Two folding propeller blades turn between a hub and the piece to be designed here, which holds the upper ends of their rivets. The rivets stand 11.5 mm apart, with 2 mm shoulders and heads of 2.8 x 0.5 mm whose undersides lie 3.6 mm above the hub's plate. Midway between them a post of 5 x 6 mm rises 2.6 mm from the plate, with a 2.05 mm hole down its middle that is free for at least 2 mm. The blade roots are 5.6 mm round and 2.4 mm thick. At 17,000 rpm each blade pulls outward with about 90 N, and imbalance would shake a camera. We need 240,000 a year.

Half of each blade's pull, 45 N, comes to this cap, and the two pulls oppose each other. A straight bar between the rivets therefore carries them in plain tension: 45 N over the 5 mm² left beside a rivet's hole is 9 MPa. Glass-filled nylon takes that easily and creeps little.

The plan is a slot shape 17.7 mm long and 6.2 mm wide, the same about both centre lines for balance. The rivet heads fix 1 mm of plastic above the 2.6 mm post. I make the cap 1.3 mm thick and sink the heads 0.3 mm in 3 mm recesses. On the 2 mm shoulder the pressure is 45 / (2 x 1) = about 23 MPa.

A spigot of 1.95 mm, 1.2 mm long, drops into the post's hole and centres the cap before the rivets go in. The top edge is rounded by 0.4 mm. It is a straight two-part moulding.

The model, in OpenSCAD:

```openscad
// Hub cap. z = 0 is its underside, which lies on the post, 2.6 above the hub's plate.

$fn = 96;

SHAFT_D = 2;
PIVOT_R = 5.75;
HUB_W = 6.2;
HUB_CAP_H = 1.3;
RIVET_D = 2;
RIVET_HEAD = [2.8, 0.5];
EDGE_R = 0.4;
eps = 0.01;

PIVOTS = [[PIVOT_R, 0], [-PIVOT_R, 0]];

module rod(d, z0, z1, at = [0, 0]) {
    translate([at[0], at[1], min(z0, z1)])
        cylinder(d = d, h = abs(z1 - z0));
}

// A disc with its upper edge rounded.
module rounded_disc(d, h, r) {
    rotate_extrude()
        polygon(concat(
            [[0, 0], [d / 2, 0]],
            [for (a = [0 : 7.5 : 90]) [d / 2 - r + r * cos(a), h - r + r * sin(a)]],
            [[0, h]]
        ));
}

difference() {
    union() {
        hull()
            for (at = PIVOTS)
                translate(at) rounded_disc(HUB_W, HUB_CAP_H, EDGE_R);
        rod(SHAFT_D - 0.05, eps, -1.2); // spigot in the hub's post
    }
    for (at = PIVOTS) {
        rod(RIVET_D + 0.1, -1, 5, at);
        rod(RIVET_HEAD[0] + 0.2, HUB_CAP_H - 0.3, 5, at);
    }
}
```
